In a pipetting robot's open-topped beam, a loose loop of cable follows the moving carriage beside a toothed belt. If the loop touches the belt, it wears through. A guard must part them. Datum: the beam's centre at its underside; X along it, Y back, Z up.

- Fix to the beam's rear lip: top face Z 50, Y 22 to 34, M3 threads at X −146 and 194, Y 26.5.
- The belt runs at Y 23 to 29, between Z 18 and 32.
- The cable's loop, 4 mm thick, may lie anywhere ahead of the belt, from X −188 to 215. At X −188 the carriage's clip holds it, at Y 4.5.
- The carriage passes with a cable clip up to Y 7.5, and with screw heads up to Z 25 under the belt's upper run, Y 14 to 29. Its ledge joins the two, with its top at Z 18.25.
- The belt's idler at X 218 stands behind Y 17, and its motor pulley at X −212 behind Y 14.
- It carries only the cable's own push.
- 200 a year, fitted last from above.

The space left between the moving parts is a narrow upright gap, from Y 7.5 to 14. An angle of 2 mm aluminium sheet fits it, 400 mm long, with a lying leg of 25 mm and a hanging leg of 32 mm. I cut the blank with its two holes, fold it round an inside radius of 2 mm and powder-coat it. The alloy is 5052-H32, which takes that bend without cracking.

One leg lies on the beam's lip. The other hangs down at Y 9 to 11, 1.5 mm behind the passing cable clip. Its lower edge is at Z 20: 1.75 mm above the carriage's ledge, 3 mm ahead of the belt's clamp, and almost 12 mm below the top of the belt's upper run, so the loop cannot slip over onto the belt.

A standard 25 × 25 × 2 mm angle, sawn from stock, would be simpler, but the loop could slip under it. Its leg would end almost 9 mm above the carriage's ledge, room enough for the 4 mm cable to reach the belt's lower run, at Z 18 to 20. With the 32 mm leg, the cable doesn't fit between leg and ledge. Slack on the beam's floor lies 9 mm below the belt. Only slack that rises behind the leg could still touch the lower run, and that risk stays.

The angle runs from X −176 to 224 and covers the cable's reach but for the last 12 mm at the left, where the carriage's clip holds the cable 16 mm ahead of the belt. Two 3.4 mm holes, 340 mm apart and 30 mm from the ends, take M3 screws from above. With only a cable leaning on it, 2 mm is stiff enough.

The model, in build123d:

```python
"""Belt guard. Keeps the cable's loop off the X belt.

The origin is the angle's outer corner at mid-length, at X 24, Y 9, Z 52 from the beam's datum.
Here X points down, Y back and Z along the beam.
"""

from build123d import *

CUT = Mode.SUBTRACT
CLEAR = {2.5: 2.9, 3: 3.4, 4: 4.5, 8: 9}
GANTRY_Y = -86
BEAM_W = 68
BEAM_H = 50
BEAM_Z = 330
GUARD_LEG = 25
GUARD_DROP = 32  # the hanging leg: too near the carriage's ledge for the cable to slip under
GUARD_BEND = 2
GUARD_T = 2
GUARD_L = 400
GUARD_X = 24


def grid(dx, dy, z=0, nx=2, ny=2):
    return [Pos((i - (nx - 1) / 2) * dx, (j - (ny - 1) / 2) * dy, z) for j in range(ny) for i in range(nx)]


def on(frames, places):
    """Each of the places in each of the frames."""
    return [f * p for f in (frames if isinstance(frames, list) else [frames]) for p in places]


def flip(places):
    return on(places, [Rot(180, 0, 0)])


BEAM = Pos(0, GANTRY_Y, BEAM_Z)
GUARD = BEAM * Pos(GUARD_X, BEAM_W / 2 - GUARD_LEG, BEAM_H + GUARD_T) * Rot(0, 90, 0)
GUARD_HOLES = on(BEAM * Pos(GUARD_X, 26.5), grid(GUARD_L - 60, 0, BEAM_H, ny=1))


def within(frame, places):
    """Places of the product, as seen from a piece's own origin."""
    return on(frame.inverse(), places)


def span(size):
    return -size / 2, size / 2


def block(xs, ys, zs, mode=Mode.ADD):
    with Locations((xs[0], ys[0], zs[0])):
        Box(xs[1] - xs[0], ys[1] - ys[0], zs[1] - zs[0], align=Align.MIN, mode=mode)


def drill(places, d, depth):
    with Locations(*places):
        Cylinder(d / 2, depth, align=(Align.CENTER, Align.CENTER, Align.MAX), mode=CUT)


with BuildPart() as part:
    block((0, GUARD_DROP), (0, GUARD_T), span(GUARD_L))
    block((0, GUARD_T), (0, GUARD_LEG), span(GUARD_L))
    for r in (GUARD_BEND + GUARD_T, GUARD_BEND):  # the fold's outside, then its inside
        fillet(part.edges().filter_by(Axis.Z).sort_by_distance((0, 0, 0))[0], r)
    drill(flip(within(GUARD, GUARD_HOLES)), CLEAR[3], GUARD_T)

result = part.part
```
